Design the catch pin for a telescopic stand. The user pushes it through the riser just above the collar, and if the height clamp slips, the riser hangs on it.

The riser is a 28 mm tube with 6 mm holes straight through both walls. Crosswise to its clamp, the collar's top is a flat ring from 29 to 35 mm in diameter, on which the pin lies at both sides of the tube. The load is 80 N, shared by the two sides. The pin stays on the stand by a chain that ends in a split ring of 1.4 mm wire, so it needs somewhere to hang. People will find the hole by feel, and it must not slip right through. It sits near wet hair and is handled daily. 50,000 a year.

A 5 mm round rod goes easily into a 6 mm hole. Each side carries 40 N about 2.5 mm from the tube's wall, so the bending stress is 32 x 100/(π x 5³) = 8 MPa. Strength doesn't decide the steel, so I choose one that flattens without cracking: C10C cold-heading wire.

One end is pressed to 2 mm thick, which spreads it to 9.8 mm. That can't pass the hole, it gives the fingers a grip, and it has room for a 3 mm eye for the ring. The eye sits 4 mm from the end and leaves 2.5 mm of metal beyond it.

The pin is 54 mm long, of which the last 40 mm is fully round. That spans the 35 mm ring with 5 mm to spare. A 0.5 mm chamfer helps the tip find the hole. After tumbling, 8 µm of zinc protects it from damp hands.

CAD program (FreeCAD, mm):

```python
"""Safety pin."""

import FreeCAD as App
import Part
from FreeCAD import Vector

PIN_D, PIN_LENGTH, PIN_FLAT, PIN_EYE, PIN_EYE_AT, PIN_CHAMFER = 5, 54, 8, 3, 4, 0.5

# Along z from its flattened end; the eye runs along x
round_from = PIN_FLAT + 1.2 * PIN_D
x, y = 0.4 * PIN_D / 2, 1.96 * PIN_D / 2
flat = Part.makeBox(2 * x, 2 * y, PIN_FLAT, Vector(-x, -y, 0))
flat_end = Part.makePolygon(
    [
        Vector(-x, -y, PIN_FLAT),
        Vector(x, -y, PIN_FLAT),
        Vector(x, y, PIN_FLAT),
        Vector(-x, y, PIN_FLAT),
        Vector(-x, -y, PIN_FLAT),
    ]
)
round_end = Part.Wire([Part.makeCircle(PIN_D / 2, Vector(0, 0, round_from))])
transition = Part.makeLoft([flat_end, round_end], True)
column = Part.makeCylinder(
    PIN_D / 2, PIN_LENGTH - PIN_CHAMFER - round_from, Vector(0, 0, round_from)
)
tip = Part.makeCone(
    PIN_D / 2,
    PIN_D / 2 - PIN_CHAMFER,
    PIN_CHAMFER,
    Vector(0, 0, PIN_LENGTH - PIN_CHAMFER),
)
eye = Part.makeCylinder(
    PIN_EYE / 2, PIN_D, Vector(-PIN_D / 2, 0, PIN_EYE_AT), Vector(1, 0, 0)
)

result = flat.fuse(transition).fuse(column.fuse(tip)).cut(eye)
Part.show(result)
```
